We need a mounting for the trip actuator of a 690 V breaker, directly in front of live flexible conductors. It must insulate as well as carry.

Datum: the centre line and the height of the lower pair of posts. Four posts with M5 threads stand at ±68, heights 0 and 39. Two bosses of the cover, up to 22 mm across, come down at ±73, height 21, and must pass. Side walls are 150 mm apart.

The actuator's yoke has two M4 threads at 29 right of centre, heights −4 and 18. Its plunger axis runs upward 29 mm in front of the mounting face and is pushed down with up to 70 N.

A latch claw, 6 mm thick, swings through the plate's plane on the centre line from height 44 upward. Its 10 mm rubber bumper sits at height 28. Wiring needs two tie points near the lower edge. The yearly number is 2,000.

Live copper behind and a steel actuator in front call for an insulating plate. I use 4 mm GPO-3 laminate, which resists tracking and is stiff enough. The plunger's 70 N at 29 mm makes about 2 Nm, which the four corner screws share.

The plate is 148 mm wide, leaving 1 mm to each wall, and 58 mm high. It is routed in one setting with all its holes, since a mould would not pay for one flat piece a breaker.

Each side has a cut-out of 24 mm diameter, open to the edge, through which the cover's boss passes. Four 5.5 mm holes take M5 screws, and two of 4.5 mm take the yoke's M4 screws from behind. A notch 12 mm wide and 11 mm deep in the upper edge gives the claw 3 mm on each side, and leaves solid plate under the bumper. Two 5 mm holes at ±54 take the cable ties.

The part in OpenSCAD (millimetres):

```openscad
// Bridge. Insulating plate over the flexibles that carries the actuator.
// The origin is on the centre line, 132 below the lower pair of posts; y runs up, z forward from the rear face.

$fn = 96;

HANDS = [-1, 1];
DEEP_SCREWS = [for (s = HANDS) [s * 73, 153]];
BRIDGE_SCREWS = [for (s = HANDS, z = [132, 171]) [s * 68, z]];
BRIDGE_Z = [120, 178];
BRIDGE_T = 4;
BUMPER_Z = 160;
ACTUATOR_X = 29;
YOKE_Z = 111;
YOKE_SCREWS = [17, 39];

function xy(c) = [c.x, c.y];
function unit(v) = v / norm(v);

// Arc of radius r in the square corner at c, from the side along u to the side along v.
function corner_arc(c, u, v, r) =
    let (steps = $fn / 4)
    [for (i = [0 : steps])
        let (a = 90 * i / steps)
        c + r * (u * (1 - sin(a)) + v * (1 - cos(a)))];

// A face through square corners [x, y, radius].
module outline(corners) {
    n = len(corners);
    polygon([
        for (i = [0 : n - 1])
            let (
                c = xy(corners[i]),
                u = unit(xy(corners[(i + n - 1) % n]) - c),
                v = unit(xy(corners[(i + 1) % n]) - c)
            )
            each corner_arc(c, u, v, corners[i][2])
    ]);
}

module plate(corners, t, holes = []) {
    linear_extrude(t)
        difference() {
            outline(corners);
            for (hole = holes, at = hole[0])
                translate(at) circle(d = hole[1]);
        }
}

TIES = [for (s = HANDS) [s * 54, BRIDGE_Z[0] + 6]];

holes = [
    [DEEP_SCREWS, 24],
    [BRIDGE_SCREWS, 5.5],
    [TIES, 5],
    [[for (z = YOKE_SCREWS) [ACTUATOR_X, YOKE_Z + z]], 4.5]
];
half = [
    [74, BRIDGE_Z[0], 3],
    [74, BRIDGE_Z[1], 3],
    [6, BRIDGE_Z[1], 2],
    [6, BUMPER_Z + 7, 2]
];
other_half = [for (i = [len(half) - 1 : -1 : 0]) [-half[i][0], half[i][1], half[i][2]]];

plate(concat(half, other_half), BRIDGE_T, holes);
```
